The spray pump hangs under a tube on four rubber feet, and something has to connect it to the two clamps on that tube. That's your part.

Put x along the tube and y across it, with the origin under the first clamp's middle. The second clamp is at x = 64. Each clamp has a flat underside, 8 mm along x by 34 along y, with M3 threads at y = ±13. The pump's feet have M4 threads and stand at x = 0 and 64, y = ±36, directly below the clamps' level.

The pump weighs 0.56 kg, and its centre of mass lies nearer to one pair of feet. In a hard landing the worst foot pulls with about 21 N. Liquid may drip on it and it's rinsed daily. Keep it light. One per aircraft, 200 a year.

All eight fixing points can share one level, so a flat plate does the job and needs no bends. I cut it by laser from 1.9 mm 6061-T6 sheet and anodise it.

The outline is 88 x 94 mm with 10 mm corners. It leaves 12 mm from the hole centres to the ends and 11 to the sides. Four 3.4 mm holes take the clamps' M3 screws from below, and four of 4.5 mm take the pump's M4 screws from above.

A 38 x 60 mm window in the middle, where no load passes, takes out 11 g. It leaves a strip 25 mm wide beside each clamp. There the worst foot pulls the plate down, away from the clamp, and bends it at the M3 screw, 23 mm from the foot: 21 N x 23 mm over a modulus of 13 mm³, with the screw's hole taken off, is 37 MPa, against 240 at yield. The rubber feet deal with the pump's vibration, so the plate needs no ribs.

The model, in build123d:

```python
"""Pump plate. Here the origin lies under the second clamp's middle, and the first clamp is at x = -64."""

from build123d import *

CUT = Mode.SUBTRACT
SIDES = (-1, 1)
M3, M4, M5, M6 = 3, 4, 5, 6
CLEAR = {M3: 3.4, M4: 4.5, M5: 5.5, M6: 6.6}
SHEET = 1.9
LEG_CLAMP_SCREW = 13
PUMP_CLAMP_X = (-64, 0)
PUMP_FOOT_Y = 36
PUMP_PLATE_L, PUMP_PLATE_W = 88, 94
PUMP_FEET = [(x, s * PUMP_FOOT_Y, 0) for x in PUMP_CLAMP_X for s in SIDES]
PUMP_CLAMP_HOLES = [(x, s * LEG_CLAMP_SCREW, 0) for x in PUMP_CLAMP_X for s in SIDES]

with BuildPart() as plate:
    with BuildSketch():
        with Locations((sum(PUMP_CLAMP_X) / 2, 0)):
            RectangleRounded(PUMP_PLATE_L, PUMP_PLATE_W, 10)
        with Locations(*PUMP_FEET):
            Circle(CLEAR[M4] / 2, mode=CUT)
        with Locations(*PUMP_CLAMP_HOLES):
            Circle(CLEAR[M3] / 2, mode=CUT)
        with Locations((sum(PUMP_CLAMP_X) / 2, 0)):
            RectangleRounded(38, 60, 8, mode=CUT)
    extrude(amount=SHEET)

result = plate.part
```
